Three of these gears share the load between an 18-tooth sun and a fixed 72-tooth ring, both of module 1.25 and 20° pressure angle, in the first stage of a vehicle's wheel drive. Each turns at up to 1,600 rpm on a needle bearing, 14 mm outside and 12 mm long, whose pin leaves 16.4 mm between its end faces for the gear, two 1 mm thrust washers 24 mm across, and 0.4 mm of end play. Sun and ring each press on a tooth with 296 N at the peak, in either direction of travel; the gear runs in oil, and the yearly need is 3,000.

Sun and ring fix the tooth count: (72 − 18) / 2 = 27. The width is what the pin leaves, 16.4 − 2 − 0.4 = 14 mm.

Tooth bending is slight, 296 / (14 × 1.25 × 0.35) = 48 MPa. Contact with the small sun decides the steel: at 296 / cos 20° / 14 = 22.5 N per mm of width the flanks see about 590 MPa, and every tooth is loaded on both sides. So the blank is turned from 16MnCr5 bar, hobbed and case-hardened.

The bore is ground after hardening to 13.98 mm, which grips the needle cup. The cup is 2 mm shorter than the gear, so the washers touch only the gear's faces. Over 8 mm of steel remains between bore and tooth roots. Each tooth is cut 0.04 mm thin for backlash, and 0.5 mm chamfers break the tips and the bore.

The part in FreeCAD (millimetres):

```python
"""First planet gear."""

import math
import FreeCAD as App
import Part
from FreeCAD import Vector

EDGE = 0.5
TIGHT = 0.02  # off a bore that grips a ring, pin or shank, N7
PLANET_TEETH = 27
PRESSURE_ANGLE, BACKLASH = 20, 0.04  # off each tooth
MODULE_1 = 1.25
PLANET_1_W = 14
NEEDLE_1 = (10, 14, 12)


def polar(radius, angle):
    return Vector(radius * math.cos(math.radians(angle)), radius * math.sin(math.radians(angle)), 0)


def half_section(profile):
    """A turned piece's half section through (diameter, z, size) corners; size chamfers that corner."""
    corners = [Vector(d / 2, 0, z) for d, z, size in profile]
    points = []
    for i, (d, z, size) in enumerate(profile):
        corner = corners[i]
        for other in (corners[i - 1], corners[(i + 1) % len(corners)]):
            points.append(corner + (other - corner).normalize() * size)
    return Part.Face(Part.makePolygon(points + [points[0]]))


def gear_outline(module, teeth):
    """Involute teeth with one on +x. Tips are left long for the blank to trim."""
    pitch_r, angle = module * teeth / 2, math.radians(PRESSURE_ANGLE)
    base_r = pitch_r * math.cos(angle)
    low, high = pitch_r - 1.25 * module, pitch_r + 1.1 * module
    involute = lambda a: math.tan(a) - a
    thick = math.pi * module / 2 - BACKLASH
    half = lambda r: math.degrees(thick / 2 / pitch_r + involute(angle) - involute(math.acos(min(base_r / r, 1))))
    start, step = max(base_r, low), 360 / teeth
    middle = (2 * start + high) / 3
    edges = []
    for k in range(teeth):
        at = lambda r, side, tooth=k: polar(r, tooth * step + side * half(r))
        if start > low:
            edges.append(Part.LineSegment(at(low, -1), at(start, -1)).toShape())
        edges.append(Part.Arc(at(start, -1), at(middle, -1), at(high, -1)).toShape())
        edges.append(Part.LineSegment(at(high, -1), at(high, 1)).toShape())
        edges.append(Part.Arc(at(high, 1), at(middle, 1), at(start, 1)).toShape())
        if start > low:
            edges.append(Part.LineSegment(at(start, 1), at(low, 1)).toShape())
        edges.append(Part.LineSegment(at(low, 1), at(low, -1, k + 1)).toShape())
    return Part.Face(Part.Wire(edges))


def tip_d(module, teeth):
    return module * (teeth + 2)


def planet_blank(module, width, needle):
    return [(tip_d(module, PLANET_TEETH), 0, EDGE), (tip_d(module, PLANET_TEETH), width, EDGE), (needle[1] - TIGHT, width, EDGE), (needle[1] - TIGHT, 0, EDGE)]


module = MODULE_1
width = PLANET_1_W
needle = NEEDLE_1

blank = half_section(planet_blank(module, width, needle)).revolve(Vector(0, 0, 0), Vector(0, 0, 1), 360)
# the seam of the blank lies in a tooth gap, so that no tip is split
blank.rotate(Vector(0, 0, 0), Vector(0, 0, 1), 180 / PLANET_TEETH)
gear = blank.common(gear_outline(module, PLANET_TEETH).extrude(Vector(0, 0, width)))

result = gear
Part.show(result)
```
